Around the belt drive of a press we need the side wall of a closed guard, 60 a year, to keep hands and oily dust away from a flywheel turning at 335 rpm. The flywheel is 535.5 mm across; the motor pulley, 130.5 mm across, sits 504 mm from its axis at 41 degrees above the horizontal and can move up to 28 mm from there as the belts are taken up. Measured from the frame's middle plane, a fixed back plate ends at 222 mm and the flywheel's bolt heads reach 331 mm, and a flat outer face of 2 mm sheet will be welded to this wall.

Two arcs joined by their common tangents follow the drive most closely, so the wall is a teardrop.

Round the flywheel its outer radius is 286 mm, which leaves 16 mm of air inside the 2 mm sheet. Round the pulley it is 105 mm. There the gap has to allow for the pulley's movement: 103 - 65 - 28 leaves about 10 mm at the worst position.

The wall starts at 223 mm, 1 mm clear of the back plate, so the guard comes off without rubbing. It is 115 mm wide and ends at 338 mm, 7 mm beyond the bolt heads.

I make it from one laser-cut strip of DC01, about 2.3 m long, rolled and closed with a single welded seam. Its thickness of 2 mm matches the face, which makes the corner weld easy.

The part in build123d (millimetres):

```python
"""Belt guard rim.

The origin lies on the flywheel's axis at the wall's outer end, 338 from the frame's middle plane; y points up and z toward the frame.
"""

from math import acos, atan2, cos, degrees, hypot, radians, sin
from build123d import *

BELT_CENTRES, MOTOR_ANGLE = 504, 41  # SPA 2120
GUARD_T = 2
BELT_GUARD_R, BELT_GUARD_TIP_R, BELT_GUARD_Y = 286, 105, (223, 340)
CUT = Mode.SUBTRACT


def lift(z):
    return Pos(0, 0, z)


def polar(r, angle, about=(0, 0)):
    return about[0] + r * cos(radians(angle)), about[1] + r * sin(radians(angle))


def tangents(r, tip, tip_r):
    """The angles at which the upper and lower straight of a teardrop leave its circles."""
    way, spread = degrees(atan2(tip[1], tip[0])), degrees(acos((r - tip_r) / hypot(*tip)))
    return way + spread, way - spread


BELT_TIP = polar(BELT_CENTRES, MOTOR_ANGLE)


def teardrop(r, tip, tip_r):
    upper, lower = tangents(r, tip, tip_r)
    way = (upper + lower) / 2
    with BuildSketch() as sketch:
        with BuildLine():
            ThreePointArc(polar(r, upper), polar(r, way + 180), polar(r, lower))
            Line(polar(r, lower), polar(tip_r, lower, tip))
            ThreePointArc(polar(tip_r, lower, tip), polar(tip_r, way, tip), polar(tip_r, upper, tip))
            Line(polar(tip_r, upper, tip), polar(r, upper))
        make_face()
    return sketch.sketch


def prism(sketch, z0, z1, at=Location(), mode=Mode.ADD):
    extrude(at * lift(z0) * sketch, amount=z1 - z0, dir=Plane(at).z_dir, mode=mode)


r = BELT_GUARD_R
tip = BELT_TIP
tip_r = BELT_GUARD_TIP_R
ys = BELT_GUARD_Y

with BuildPart() as part:
    prism(teardrop(r, tip, tip_r), 0, ys[1] - ys[0] - GUARD_T)
    prism(teardrop(r - GUARD_T, tip, tip_r - GUARD_T), 0, ys[1] - ys[0], mode=CUT)

result = part.part
```
